A toy's gear motor sits in a case split at its middle. This half closes the train and carries a side plate. Datum: output axis at x = y = 0, seam at z = 0; x rearward, y up, z outward, in mm.

- Side plate seats at z 17.5, with 4.4 holes at (-49, 14), (-14, 14), (-35, 0); spacings stray by 0.13.
- Output journal: 6.2 diameter, z 15 to 17.3.
- Three 2 mm pins, fast in the other half, at (-24.3, 11.3), (-15.8, 2.8), (-7.4, 11.3), end at z 9.2, 4.5, 0.5. Their gears end at z 5.25, 1.5, -2.5.
- Last pin's load here: up to 17 N.
- Motor: 20.1 across, 15.1 high, 25 long; axis y 11.3, z 0; shaft face x -37.9. Two 1.2 mm wires leave downward at x -65.3.
- The other half has pilots for 2.2 × 9.5 screws at (-49, -1.5), (-27.5, -5.4), (5.5, 15.6).
- A battery box lies above y 33, and a neck block above y 23, from the front back to x -37, at z 10.5 to 17.5.
- Indoor toy; 20,000 a year.

Bearing, pin seats, motor cradle and studs all belong in one piece, so the half is moulded in ABS with 1.5 mm walls and everything drawn along z.

The pins end at different depths, so each gets its own boss with a 2.06 mm hole. The longest is 18.3 mm high and reaches 2.3 mm past the seam. Alone, under 17 N, it would bend about 0.8 mm, more than these small teeth allow. A 1 mm rib ties it to its neighbour, roughly along the line of the tooth force. The bosses are cored from outside to avoid sink marks.

The three studs are 4.48 mm across two lands and 3.8 mm across the relief, which points toward the middle of the three. They grip, yet accept strayed spacings. The journal runs in a 6.4 mm bore. Screw heads sit in wells 1.4 mm from the seam, so 8.1 mm of each screw reaches the other half. A 0.9 mm slit pinches the wires.

CAD program (build123d, mm):

```python
"""Case left half."""

from math import atan2, cos, degrees, dist, radians, sin, tan
from build123d import *

PITCH = 7
THICK = 7
EDGE = 5  # from the side plate's last hole to its edge
STUD_LONG = 3.5
LEAD_IN, LAND = 0.2, 0.8  # a hole is straight over its land, and drafted from there to its mouth
DRAFT, RIB_DRAFT, BORE_DRAFT = 1, 0.7, 0.6
ROOT_R = 0.4  # at the roots of the ribs and bosses inside the gear case
PLAY = 0.2  # between mouldings that run or slip together
SIDE_X = 3 * PITCH
AXLE_Y = 9 * PITCH
MODULE = 0.5
PINION_TEETH = 12
WHEEL_TEETH = 36
OUTPUT_TEETH = 42
GEAR_PIN_LONG = 16
PIN_HOLE_TIGHT, PIN_HOLE_FREE = 1.98, 2.06
GEAR_HUB_HIGH = 0.5
CROWN_SHIFT = 0.15  # of its bosses toward the motor's pinion, whose teeth push the crown back against one of them
CLUSTER_PINION, CLUSTER_WHEEL = 6.5, 3  # face widths
CROWN_ROOT = 3.25
CROWN_DISC = 1.5
CROWN_END, FIRST_END, SECOND_END = -2.6, -8.5, -12.5  # where each gear's pinion ends, across the case
JOURNAL = 6.2
JOURNAL_FROM = 15
MOTOR_BACK = 13.6  # from the crown's axis to the motor's face
MOTOR_D = 20.1
MOTOR_FLATS = 15.1
MOTOR_LONG = 25
MOTOR_BOSS = 6.1
MOTOR_TAB_X = 6.6
CASE_HALF, CASE_WALL = SIDE_X - THICK / 2, 1.5
CASE_FRONT, CASE_TOP, CASE_ROUND = -AXLE_Y - EDGE, 22.8, 13
CASE_CHIN, CASE_BELLY = -0.8, -41
CASE_EDGE_R = 1.5 * CASE_WALL  # leaves half a wall of radius inside
CASE_STUDS = [(-7 * PITCH, 2 * PITCH), (-2 * PITCH, 2 * PITCH), (-5 * PITCH, 0)]
CASE_STUD, DIAMOND_NARROW, DIAMOND_CORE = 4.48, 3.8, 1.8  # 0.08 tight across the lands, and 0.3 free each way along the relief
DIAMOND_LAND = 40  # degrees
STUD_CENTRE = [sum(places) / len(CASE_STUDS) for places in zip(*CASE_STUDS)]
CASE_SCREWS = [(-49, -1.5), (-27.5, -5.4), (5.5, 15.6)]
CASE_CRADLES, CASE_RIB = (-55, -43), 1
CASE_WIRE_X, GRIP_Y, GRIP_SLIT = -65.3, 3.6, 0.9  # wall and grip rib pinch the motor's wires by a quarter
PIN_BOSS, BOSS_CORE = 4.3, 2.2
BRACE_SUNK = 0.5  # the rib between the clusters' two long bosses ends so far under the shorter one's tip
SCREW_D = 2.2
SCREW_LONG = 9.5
SCREW_PILOT, SCREW_CLEAR, SCREW_WELL, SCREW_SEAT = 1.65, 2.4, 4.6, 1.4
SCREW_BOSS, SCREW_TUBE = 4.6, 7
WIRE = 1.2
UP = (Align.CENTER, Align.CENTER, Align.MIN)


def polar(radius, angle, centre=(0, 0)):
    return centre[0] + radius * cos(radians(angle)), centre[1] + radius * sin(radians(angle))


def lean(height, angle=DRAFT):
    return height * tan(radians(angle))


SECOND_WAY, FIRST_WAY, CROWN_WAY = 123, -135, 135  # from each axis to the one before it
SECOND_AT = polar(MODULE * (PINION_TEETH + OUTPUT_TEETH) / 2, SECOND_WAY)
FIRST_AT = polar(MODULE * (PINION_TEETH + WHEEL_TEETH) / 2, FIRST_WAY, SECOND_AT)
CROWN_AT = polar(MODULE * (PINION_TEETH + WHEEL_TEETH) / 2, CROWN_WAY, FIRST_AT)
MOTOR_AT = (CROWN_AT[0] - MOTOR_BACK, CROWN_AT[1])
CLUSTER_LONG = CLUSTER_PINION + CLUSTER_WHEEL + GEAR_HUB_HIGH
IDLERS = [(CROWN_AT, CROWN_END - CROWN_SHIFT, CROWN_ROOT + CROWN_DISC + GEAR_HUB_HIGH - CROWN_SHIFT),
          (FIRST_AT, FIRST_END, FIRST_END + CLUSTER_LONG),
          (SECOND_AT, SECOND_END, SECOND_END + CLUSTER_LONG)]


def bore(diameter, height, land=LAND):
    """A hole from z = 0 up to a face: a straight land, a drafted length and a lead-in."""
    r, neck = diameter / 2, height - LEAD_IN
    wall = [(r, land), (r + lean(neck - land, BORE_DRAFT), neck)] if land < neck else [(r, neck)]
    with BuildPart() as part:
        with BuildSketch(Plane.XZ):
            Polygon((0, 0), (r, 0), *wall, (r + LEAD_IN, height), (0, height), align=None)
        revolve(axis=Axis.Z)
    return part.part


def tube(diameter, height, draft=RIB_DRAFT):
    """A drafted boss that stands on z = 0 and has that diameter at its tip."""
    with BuildPart() as part:
        Cone(diameter / 2 + lean(height, draft), diameter / 2, height, align=UP)
    return part.part


def boss(diameter, height, draft=RIB_DRAFT):
    """A tube that is blended into the floor at z = 0."""
    root = diameter / 2 + lean(height, draft)
    with BuildPart() as part:
        with BuildSketch(Plane.XZ) as section:
            Polygon((0, -ROOT_R), (root + ROOT_R, -ROOT_R), (root + ROOT_R, 0), (root, 0), (diameter / 2, height), (0, height), align=None)
            fillet(section.vertices().sort_by_distance((root, 0))[0], ROOT_R)
        revolve(axis=Axis.Z)
    return part.part


def corners(solid):
    """The edges at which a solid's faces meet at an angle."""
    def sharp(edge):
        normals = [face.normal_at(edge @ 0.5) for face in solid.faces() if edge in face.edges()]
        return normals[0].get_angle(normals[-1]) > 10
    return solid.edges().filter_by(sharp)


def rounded(pocket, mouth):
    """A pocket with all its corners rounded, but for the rim of its mouth at that height."""
    return pocket.fillet(ROOT_R, [edge for edge in corners(pocket) if abs(edge.center().Z - mouth) > 0.01])


def pilot(height):
    """A tapping screw's drafted hole, from z = 0 up to a face."""
    r, neck = SCREW_PILOT / 2, height - 0.5
    with BuildPart() as part:
        with BuildSketch(Plane.XZ):
            Polygon((0, 0), (r, 0), (r + lean(neck, BORE_DRAFT), neck), (SCREW_D / 2, height), (0, height), align=None)
        revolve(axis=Axis.Z)
    return part.part


def can_section(grow=0):
    with BuildSketch() as section:
        Circle(MOTOR_D / 2 + grow)
        Rectangle(2 * MOTOR_D, MOTOR_FLATS + 2 * grow, mode=Mode.INTERSECT)
    return section.sketch


def case_body(inset=0):
    """Half of the case from the seam outward, or with an inset the room inside it."""
    with BuildSketch() as outline:
        Polygon((CASE_FRONT, CASE_CHIN), (CASE_BELLY, -CASE_ROUND), (CASE_ROUND, -CASE_ROUND), (CASE_ROUND, CASE_TOP), (CASE_FRONT, CASE_TOP), align=None)
        fillet(outline.vertices().sort_by_distance((CASE_ROUND, -CASE_ROUND))[0], CASE_ROUND)
        for corner in ((CASE_FRONT, CASE_CHIN), (CASE_BELLY, -CASE_ROUND), (CASE_ROUND, CASE_TOP), (CASE_FRONT, CASE_TOP)):
            fillet(outline.vertices().sort_by_distance(corner)[0], 2.6)
        if inset:
            offset(amount=-inset)
    with BuildPart() as part:
        extrude(outline.sketch, CASE_HALF - inset, dir=(0, 0, 1), taper=DRAFT)
        fillet(part.faces().sort_by(Axis.Z)[-1].edges(), CASE_EDGE_R - inset)
    return part.part


def case_wells(side):
    """Holes that open outward in one half: place, diameter at the floor, height of the floor."""
    wells = [(at, BOSS_CORE, side * (low + high) / 2 + GEAR_PIN_LONG / 2 + 1.5) for at, low, high in IDLERS]
    wells += [(at, SCREW_WELL, SCREW_SEAT) if side > 0 else (at, BOSS_CORE, SCREW_LONG + 1) for at in CASE_SCREWS]
    return [well for well in wells if well[2] < CASE_HALF - 2]


def wire_slit():
    """The way of the motor's two wires, side by side, through the wall and the grip rib."""
    with BuildPart() as part:
        with Locations((CASE_WIRE_X, GRIP_Y + CASE_RIB, 0)):
            Box(GRIP_SLIT, 8, 2 * WIRE + 0.4, align=(Align.CENTER, Align.MAX, Align.CENTER))
    return part.part


def case_room():
    """The pockets of one half, between its walls and ribs, with all their corners rounded."""
    play = PLAY + 0.05
    front, rear = MOTOR_AT[0] + play + CASE_RIB / 2, MOTOR_AT[0] - MOTOR_LONG - play - CASE_RIB / 2
    tip, root = CASE_RIB / 2, CASE_RIB / 2 + lean(CASE_HALF, RIB_DRAFT)
    with BuildPart() as part:
        add(case_body(CASE_WALL))
        with BuildSketch(Plane.XZ):
            for x in (front, rear, *CASE_CRADLES):
                Polygon((x - tip, 0), (x + tip, 0), (x + root, CASE_HALF), (x - root, CASE_HALF), align=None)
        extrude(amount=2 * CASE_TOP, both=True, mode=Mode.SUBTRACT)
        with BuildSketch(Plane.YZ.offset(rear)):  # grip rib
            Polygon((GRIP_Y - tip, 0), (GRIP_Y + tip, 0), (GRIP_Y + root, CASE_HALF), (GRIP_Y - root, CASE_HALF), align=None)
        extrude(amount=CASE_FRONT - rear, mode=Mode.SUBTRACT)
    with BuildPart() as room:
        add([rounded(pocket, 0) for pocket in part.solids()])
    return room.part


def case_stud():
    """A hollow diamond stud: it grips on two lands at +y and -y, and is relieved along x."""
    with BuildPart() as part:
        Cylinder(CASE_STUD / 2, STUD_LONG, align=UP)
        chamfer(part.edges().sort_by(Axis.Z)[-1], LEAD_IN)
        with BuildSketch():
            land = polar(CASE_STUD / 2, 90 - DIAMOND_LAND / 2)
            side = [(land[0], -CASE_STUD), (land[0], -land[1]), (DIAMOND_NARROW / 2, -land[0]), (DIAMOND_NARROW / 2, land[0]), land, (land[0], CASE_STUD)]
            Polygon(*side, *[(-x, -y) for x, y in side], align=None)
        extrude(amount=STUD_LONG, mode=Mode.INTERSECT)
        with Locations(Location((0, 0, STUD_LONG), (180, 0, 0))):
            add(tube(DIAMOND_CORE, STUD_LONG), mode=Mode.SUBTRACT)
    return part.part


def brace(length, height):
    """A drafted rib along +x that is blended into the floor at z = 0."""
    tip, root = CASE_RIB / 2, CASE_RIB / 2 + lean(height, RIB_DRAFT)
    with BuildPart() as part:
        with BuildSketch(Plane.YZ) as section:
            Polygon((0, -ROOT_R), (root + ROOT_R, -ROOT_R), (root + ROOT_R, 0), (root, 0), (tip, height), (0, height), align=None)
            fillet(section.vertices().sort_by_distance((root, 0))[0], ROOT_R)
            mirror(about=Plane.YZ)
        extrude(amount=length)
    return part.part


side = 1

inside = CASE_HALF - CASE_WALL
on_motor = Plane((*MOTOR_AT, 0), x_dir=(0, 0, 1), z_dir=(1, 0, 0))
with BuildPart() as part:
    add(case_body())
    add(case_room(), mode=Mode.SUBTRACT)
    extrude(on_motor.offset(-1) * can_section(PLAY / 2), 2 - MOTOR_LONG, mode=Mode.SUBTRACT)
    with Locations(on_motor):
        Cylinder((MOTOR_BOSS + PLAY) / 2, 6, mode=Mode.SUBTRACT)
    with BuildSketch(on_motor.offset(-MOTOR_LONG)):  # window for the terminals
        Polygon((0, -3.6), (MOTOR_TAB_X + 1.4, -3.2), (MOTOR_TAB_X + 1.4, 3.2), (0, 3.6), align=None)
    extrude(amount=2, both=True, mode=Mode.SUBTRACT)
    with Locations(Location((0, 0, inside), (180, 0, 0))):  # bearing of the output gear
        add(boss(JOURNAL + 3, inside - JOURNAL_FROM - PLAY, DRAFT))
    with Locations(Location((0, 0, CASE_HALF), (180, 0, 0))):
        add(bore(JOURNAL + PLAY, CASE_HALF - JOURNAL_FROM - PLAY), mode=Mode.SUBTRACT)
    if side > 0:  # ties the clusters' long bosses together, against the teeth that push them apart
        with Locations(Location((*SECOND_AT, inside), (180, 0, -FIRST_WAY))):
            add(brace(dist(SECOND_AT, FIRST_AT), inside - (FIRST_END + CLUSTER_LONG + PLAY + BRACE_SUNK)))
    for at, low, high in IDLERS:  # bosses for the gear pins
        tip, floor = (high if side > 0 else -low) + PLAY, side * (low + high) / 2 + GEAR_PIN_LONG / 2 + 0.3
        with Locations(Location((*at, inside), (180, 0, 0))):
            add(boss(PIN_BOSS, inside - tip))
        with Locations(Location((*at, floor), (180, 0, 0))):
            add(bore(PIN_HOLE_FREE if side > 0 else PIN_HOLE_TIGHT, floor - tip, land=2 * LAND), mode=Mode.SUBTRACT)
    with Locations(*[Location((*at, inside), (180, 0, 0)) for at in CASE_SCREWS]):
        add(boss(SCREW_TUBE if side > 0 else SCREW_BOSS, inside))
    with Locations(*[Location((*at, SCREW_LONG - 0.3), (180, 0, 0)) for at in CASE_SCREWS]):
        add(bore(SCREW_CLEAR, SCREW_LONG - 0.3, land=SCREW_LONG) if side > 0 else pilot(SCREW_LONG - 0.3), mode=Mode.SUBTRACT)
    for at, diameter, floor in case_wells(side):
        with Locations(Location((*at, CASE_HALF), (180, 0, 0))):
            add(tube(diameter, CASE_HALF - floor), mode=Mode.SUBTRACT)
    # Each stud is relieved toward the middle of the three, so that together they set the side plate, and go in even if their spacing strays.
    with Locations(*[Location((x, y, CASE_HALF), degrees(atan2(y - STUD_CENTRE[1], x - STUD_CENTRE[0]))) for x, y in CASE_STUDS]):
        add(case_stud())
    add(wire_slit(), mode=Mode.SUBTRACT)

result = part.part
```
